- Travels up and down on two guide rods; two hangers with a gripper hang from its ends.
- Datum: lift screw's axis; z = 0 is the face where the ball nut's flange seats from below.
- Screw: 16 mm diameter. Nut: six M5 screws on a 38 mm circle, at 0 and ±45 degrees from the x axis, both sides.
- Ball bushes at y = ±190: 32 mm body let in from above, 8 mm flange on top, M5 screws at ±15.2 in x and y.
- Hangers: 80 mm wide, inner faces at y = ±280; M6 clearance holes at x = ±25 and a 5 mm dowel hole at x = 0, all at z = 10.
- Upper stop rings stand at z = 33 with the bar at home.
- Nut force: 1,400 N rated, 4,200 N in a jam at motor peak, shared by the hangers.
- 40 a year.

The nut pushes in the middle and the hangers resist at the ends, so the bar bends most at the screw. In a jam that is 2,100 x 0.28 = 588 N m. An 80 x 20 mm section, less the 19 mm screw hole and two M5 holes, has 51 x 20² / 6 = 3,400 mm³ and reaches 173 MPa. 6061-T6 stands that, and it keeps the lifted mass down: the bar weighs about 2.3 kg.

With the 8 mm bush flanges on top, 20 mm also stays 5 mm below the stop rings.

The two 32 mm bores are milled from above in one set-up, so the bushes run parallel. The screw hole has 1.5 mm of room all round. The nut is run up to its bearing before its screws are tightened, so it finds its own place. Two M6 threads and a dowel hole in each end take the hangers; these are drilled in a jig.

The model, in build123d:

```python
"""Lift bar."""

import math
from itertools import product as combinations
from build123d import *

UP = (0, 0, 1)
DOWN = (0, 0, -1)
RIGHT = (1, 0, 0)
FRONT = (0, -1, 0)
REAR = (0, 1, 0)
ABOVE, BELOW = (Align.CENTER, Align.CENTER, Align.MIN), (Align.CENTER, Align.CENTER, Align.MAX)
ORIGIN = [(0, 0, 0)]


def pm(size, middle=0):
    return (middle - size, middle + size)


def row(pitch, count, middle=0):
    return tuple(middle + pitch * (k - (count - 1) / 2) for k in range(count))


def grid(*axes):
    """Every point that the given x, y and z values make."""
    return list(combinations(*[a if isinstance(a, (tuple, list)) else (a,) for a in axes]))


def level(spots, z):
    return [(p[0], p[1], z) for p in spots]


def at(point, way=UP, across=None):
    """The place at a point whose z axis points that way."""
    return Location(Plane(origin=point, z_dir=way, x_dir=across or (REAR if way[0] else RIGHT)))


THREAD = {4: (0.7, 3.3, 4.5, 8, 4.5), 5: (0.8, 4.2, 5.5, 10, 5.5), 6: (1, 5, 6.6, 11, 6.5), 8: (1.25, 6.8, 9, 15, 8.5), 10: (1.5, 8.5, 11, 18, 10.5)}
LEAD_IN = 0.5
DOWEL_D, DOWEL_L = 5, 16  # ISO 2338, half in each piece
DOWEL_DEPTH = DOWEL_L / 2 + 1.5
LIFT_SCREW = (16, 5)
LIFT_NUT = (28, 42, 48, 40, 38, 5)
HEAD_SPAN = 560  # between the hangers of either head
RIGHT_W = 80
RIGHT_HANGER_SCREW = 25
GUIDE_Y = 190
LIFT_BAR_T = 20
BUSH_D = 32
BUSH_BOLTS = 15.2


def drilled(way, spots, d, depth):
    """Holes into the face that looks that way."""
    with Locations(*[at(p, way) for p in spots]):
        Cylinder(d / 2, depth, align=BELOW, mode=Mode.SUBTRACT)


def tapped(way, spots, m, depth, fine=None):
    """Blind threads; the tap drill goes three pitches deeper."""
    pitch, core = fine or THREAD[m][:2]
    drilled(way, spots, m, depth)
    drilled(way, spots, core, depth + 3 * pitch)


def bevelled(way, spots, d, mouth):
    with Locations(*[at(p, way) for p in spots]):
        Cone(d / 2, mouth / 2, (mouth - d) / 2, align=BELOW, mode=Mode.SUBTRACT)


def seat(way, spots, d, depth):
    """H7 bores with a lead-in."""
    drilled(way, spots, d, depth)
    bevelled(way, spots, d, d + 2 * LEAD_IN)


def dowelled(way, spots):
    drilled(way, spots, DOWEL_D, DOWEL_DEPTH)


def nut_bolts(nut, z=0):
    """The six holes in a ball nut's flange."""
    return [(nut[4] / 2 * math.cos(math.radians(a)), nut[4] / 2 * math.sin(math.radians(a)), z) for a in row(45, 3) + row(45, 3, 180)]


def around(centres, pattern):
    return [(c[0] + p[0], c[1] + p[1], 0) for c in centres for p in pattern]


GUIDES = grid(0, pm(GUIDE_Y), 0)
BUSH_SCREWS = around(GUIDES, grid(pm(BUSH_BOLTS), pm(BUSH_BOLTS)))

with BuildPart() as part:
    Box(RIGHT_W, HEAD_SPAN, LIFT_BAR_T, align=ABOVE)
    seat(UP, level(GUIDES, LIFT_BAR_T), BUSH_D, LIFT_BAR_T)
    drilled(UP, level(BUSH_SCREWS, LIFT_BAR_T), 5, LIFT_BAR_T)
    drilled(DOWN, ORIGIN, LIFT_SCREW[0] + 3, LIFT_BAR_T)
    drilled(DOWN, nut_bolts(LIFT_NUT), LIFT_NUT[5], LIFT_BAR_T)  # the nut is run up to its bearing before these are tightened
    for way in (FRONT, REAR):
        tapped(way, grid(pm(RIGHT_HANGER_SCREW), way[1] * HEAD_SPAN / 2, LIFT_BAR_T / 2), 6, 19)
        dowelled(way, grid(0, way[1] * HEAD_SPAN / 2, LIFT_BAR_T / 2))

result = part.part
```
